When a vehicle's table rises, two telescoping rings must keep fingers and dust out of the gap; this is the upper one. Take the table's underside as zero, heights downward. The table is 576 mm across; its ribs end at a radius of 260 mm, and six M5 threads lie on a 271 mm radius, the first at 15°. The screws also carry spacers, 10 mm across, from which the lower ring hangs. That ring's outside radius is 284 to 284.5 mm. Its top lies 40 mm down when the table is up, and is pushed up almost to the table when it is down. The table and this ring pass through a shell opening of 291 mm radius; with the table down, the lower ring's foot flange lies 55 mm below. Loads are a hand's push. 15,000 a year.

The ring must overlap its partner with the table up and still fit below with the table down. A height of 45 mm does both: it leaves 5 mm of overlap when extended and 10 mm above the lower ring's flange when closed.

I mould it in ABS with a 2 mm wall, as it carries nothing but a push. The outside starts at 288 mm radius, level with the table's edge, and widens by 0.6° toward the foot. That is the draft for the mould, and it still leaves 2.5 mm to the shell's opening. Inside, the lower ring has about 2 mm of air.

At the top a flange reaches in to 263 mm radius, just clear of the ribs, and is clamped between table and spacers. Its six holes are 7 mm wide for M5 screws: a moulding of this size varies, and the wide holes take that up. The 10 mm spacers still find a rim to press on, but it is only 40 mm². At the usual 5.5 N m an M5 screw pulls about 5.5 kN, which is 137 MPa on the rim, and ABS yields near 45. So the screws have a locking patch and are tightened by only 0.5 N m beyond its drag: 500 N, or 12.5 MPa.

The part in FreeCAD (millimetres):

```python
"""Upper guard, drawn with the table down: Z points up, and the table's underside is at Z = 283."""

import math
import FreeCAD as App
import Part
from FreeCAD import Vector


def slope(degrees):
    return math.tan(math.radians(degrees))


def polar(r, degrees):
    return r * math.cos(math.radians(degrees)), r * math.sin(math.radians(degrees))


def circle_of(count, r, first=0):
    return [polar(r, first + 360 * k / count) for k in range(count)]


TABLE_R = 288
TABLE_UNDER = 283
GUARD_WALL = 2
UPPER_GUARD = (238, TABLE_UNDER)
UPPER_FLANGE_R = 263
HANGER_R = 271
HANGERS = circle_of(6, HANGER_R, 15)


def guard_ring(r, flange_r, zs):
    """A wall that widens downward from an inward flange."""
    (foot, top), t = zs, GUARD_WALL
    wide = r + (top - foot) * slope(0.6)

    # The inside corner between flange and wall is rounded
    round_r = t / 4
    corner = Vector(r - t, 0, top - t)
    down_wall = Vector(wide - r, 0, foot - top + t)
    down_wall = Vector(slope(0.6) * (top - foot), 0, foot - (top - t)).normalize()
    reach = round_r / math.tan(down_wall.getAngle(Vector(-1, 0, 0)) / 2)
    on_flange = corner + Vector(-reach, 0, 0)
    on_wall = corner + down_wall * reach
    centre = on_flange - Vector(0, 0, round_r)
    middle = centre + (corner - centre).normalize() * round_r

    outline = Part.makePolygon([
        on_flange,
        Vector(flange_r, 0, top - t),
        Vector(flange_r + 0.1, 0, top),
        Vector(r, 0, top),
        Vector(wide, 0, foot),
        Vector(wide - t, 0, foot),
        on_wall,
    ])
    rounding = Part.Arc(on_wall, middle, on_flange).toShape()
    profile = Part.Face(Part.Wire(outline.Edges + [rounding]))
    return profile.revolve(Vector(0, 0, 0), Vector(0, 0, 1), 360)


guard = guard_ring(TABLE_R, UPPER_FLANGE_R, UPPER_GUARD)
for x, y in HANGERS:
    # wide enough for the moulding's scatter
    guard = guard.cut(Part.makeCylinder(7 / 2, GUARD_WALL, Vector(x, y, UPPER_GUARD[1] - GUARD_WALL)))

result = guard
Part.show(result)
```
